Please design the bracket that hangs one wheel drive under the chassis of an indoor robot; we need 160 a year. Datum is the wheel's centre. The drive's case is 57 mm across and its front face stands 28 mm inboard, with six M3 threads on a 50 mm circle. The wheel hub's 34 mm boss has to reach the output through the bracket. The hub itself begins 16 mm inboard, and beyond about 50 mm from the axle the wheel's rollers fill the space.

The chassis is a flat 8 mm plate with its underside 39 mm above the axle and its edge about 95 mm inboard. It has four 5.5 mm holes, 18 mm to each side of the axle, at 120 and 154 mm inboard. Its screws come from above. The wheel carries 150 N standing, three times that over a bump, and 15 N m of drive torque. A little give is welcome, since four wheels share an uneven floor.

Bending steel lets one piece be both bracket and spring. I take 5 mm S235, laser cut, with one right-angle bend of 5 mm inside radius, powder coated.

The upright face is 66 mm wide and lies on the drive's front. A 36 mm hole clears the hub's boss, and countersunk M3 screws keep the 7 mm up to the hub free. The two upper M3 holes begin less than 6 mm from the bend, which would pull them out of round, so they are drilled and countersunk after bending. The lower corners are rounded to 30 mm. The bend turns inboard, away from the rollers.

The foot runs flat under the chassis and tapers from 66 to 54 mm at its end. It is tapped M5, so the screws go in from above without nuts.

At the chassis edge the standing load makes 150 x 95 = 14,250 N mm on a section of 66 x 5² / 6 = 275 mm³. That is 52 MPa, and 156 MPa over a bump, under the 235 MPa yield. The wheel rises about 0.3 mm under its standing load. That is only slight springing, so rough floors still have to be tested.

The part in CadQuery (millimetres):

```python
"""Wheel leg. The origin is the wheel's centre; y is up, and z runs outboard along the axle."""

import math
import cadquery as cq

CLEAR = {2: 2.4, 3: 3.4, 4: 4.5, 5: 5.5, 6: 6.6}
OUTPUT_PROUD = 1
FRONT_PCD = 50
OUTPUT_HOLE = 36
WHEEL_R = 87
DRIVE_FACE = -27  # the output flange, from the wheel's middle
LEG_T, LEG_W = 5, 66
LEG_PLAN = [(33, 118, 20), (27, 164, 5)]  # half width by distance from the wheel
LEG_BOLTS = [(x, -s) for x in (-18, 18) for s in (120, 154)]
CHASSIS_Z = 126
LEG_TOP = CHASSIS_Z - WHEEL_R


def make_wheel_leg():
    face, knee = DRIVE_FACE - OUTPUT_PROUD, LEG_TOP - 2 * LEG_T
    hinge = face - LEG_T

    plate = (
        cq.Workplane("XY", origin=(0, 0, face))
        .center(0, (knee - LEG_W / 2) / 2)
        .rect(LEG_W, knee + LEG_W / 2)
        .extrude(LEG_T)
        .edges("|Z")
        .edges("<Y")
        .fillet(30)
        .faces(">Z")
        .workplane(origin=(0, 0, 0))
        .hole(OUTPUT_HOLE)
        .faces(">Z")
        .workplane(origin=(0, 0, 0))
        .polarArray(FRONT_PCD / 2, 0, 360, 6)
        .cskHole(CLEAR[3], 2.24 * 3, 90)  # ISO 10642
    )

    # A quarter bend, with an inner radius of LEG_T
    inner, outer = LEG_T * math.sqrt(0.5), 2 * LEG_T * math.sqrt(0.5)
    bend = (
        cq.Workplane("YZ")
        .moveTo(knee, face)
        .lineTo(knee, face + LEG_T)
        .threePointArc((knee + outer, hinge + outer), (LEG_TOP, hinge))
        .lineTo(LEG_TOP - LEG_T, hinge)
        .threePointArc((knee + inner, hinge + inner), (knee, face))
        .close()
        .extrude(LEG_W / 2, both=True)
    )

    (w1, s1, r1), (w2, s2, r2) = LEG_PLAN
    foot = (
        cq.Workplane("XZ", origin=(0, LEG_TOP, 0))
        .polyline([(LEG_W / 2, hinge), (w1, -s1), (w2, -s2), (-w2, -s2), (-w1, -s1), (-LEG_W / 2, hinge)])
        .close()
        .extrude(LEG_T)
        .edges("|Y")
        .edges(">>Z[1]")
        .fillet(r1)
        .edges("|Y")
        .edges("<Z")
        .fillet(r2)
    )
    bolts = cq.Workplane("XZ", origin=(0, LEG_TOP, 0)).pushPoints(LEG_BOLTS).circle(5 / 2).extrude(LEG_T)

    return plate.union(bend).union(foot.cut(bolts))


result = make_wheel_leg()
```
